An engine draws much of its cooling air through the long side walls of a box on its hood. Each wall fits between two end pieces of 2 mm sheet that meet it at 45 degrees, their outer corners 1,466 mm apart and their inner corners 1,463.2 mm, and stands 96 mm high between the hood's deck and the box's lid. It never has to come off. The wall should open at least 0.035 m² to the air, yet no gap may be wider than 8 mm. It helps to carry a lid and duct of 25 kg through jolts and stands out in the rain. Two per machine, 120 a year.

Air is what this wall is for, so I look for the slot pattern that opens most. Short slots of 24 x 7 mm at 42 mm pitch would give about 0.027 m², which is too little. Slots of 105 x 7 mm at 126 mm pitch, eleven columns of five, give 0.040 m².

The wall stays a flat blank of 2 mm DC01, laser-cut and painted after welding. The strips between rows are 6 mm high and carry nothing. The load goes down the 21 mm posts between columns and the wider ends.

It is 1,463 mm long, which leaves a groove at each end for the weld: 1.5 mm wide at the outer face, closing to 0.1 mm at the end piece's inner corner. The lowest slots begin 28 mm above the deck, clear of water running across it.

CAD program (FreeCAD, mm):

```python
"""Vent side. z runs up from the floor under the machine, so the wall's foot on the deck is at z = 1310; its outer face is x = 0, and y runs from the middle of its length."""

import FreeCAD as App
import Part
from FreeCAD import Vector

HULL_L = 1782
MID_Y = HULL_L / 2
HOOD_T = 2
HOOD_TOP = 1310
VENT_Y = 70
VENT_CORNER = 88
VENT_EAVE = 1406
VENT_SLOT = (24, 7)
VENT_PITCH = 42
VENT_ROWS, VENT_ROW_PITCH, VENT_SLOT_Z = 5, 13, 1368


def slot_cutter(length, width):
    """A slot along y, centred on y = z = 0, that runs through the wall with 1 mm to spare on each side."""
    x = -HOOD_T - 1
    r = width / 2
    h = length / 2 - r
    a, b = Vector(x, -h, -r), Vector(x, h, -r)
    c, d = Vector(x, h, r), Vector(x, -h, r)
    wire = Part.Wire([
        Part.LineSegment(a, b).toShape(),
        Part.Arc(b, Vector(x, h + r, 0), c).toShape(),
        Part.LineSegment(c, d).toShape(),
        Part.Arc(d, Vector(x, -h - r, 0), a).toShape(),
    ])
    return Part.Face(wire).extrude(Vector(HOOD_T + 2, 0, 0))


width = 2 * (MID_Y - VENT_Y - VENT_CORNER) - 3
side = Part.makeBox(HOOD_T, width, VENT_EAVE - HOOD_TOP, Vector(-HOOD_T, -width / 2, HOOD_TOP))

slot = slot_cutter(105, VENT_SLOT[1])
slots = []
for i in range(11):
    for j in range(VENT_ROWS):
        y = (i - 5) * 3 * VENT_PITCH
        z = VENT_SLOT_Z + (j - (VENT_ROWS - 1) / 2) * VENT_ROW_PITCH
        slots.append(slot.translated(Vector(0, y, z)))
side = side.cut(slots)

result = side
Part.show(result)
```
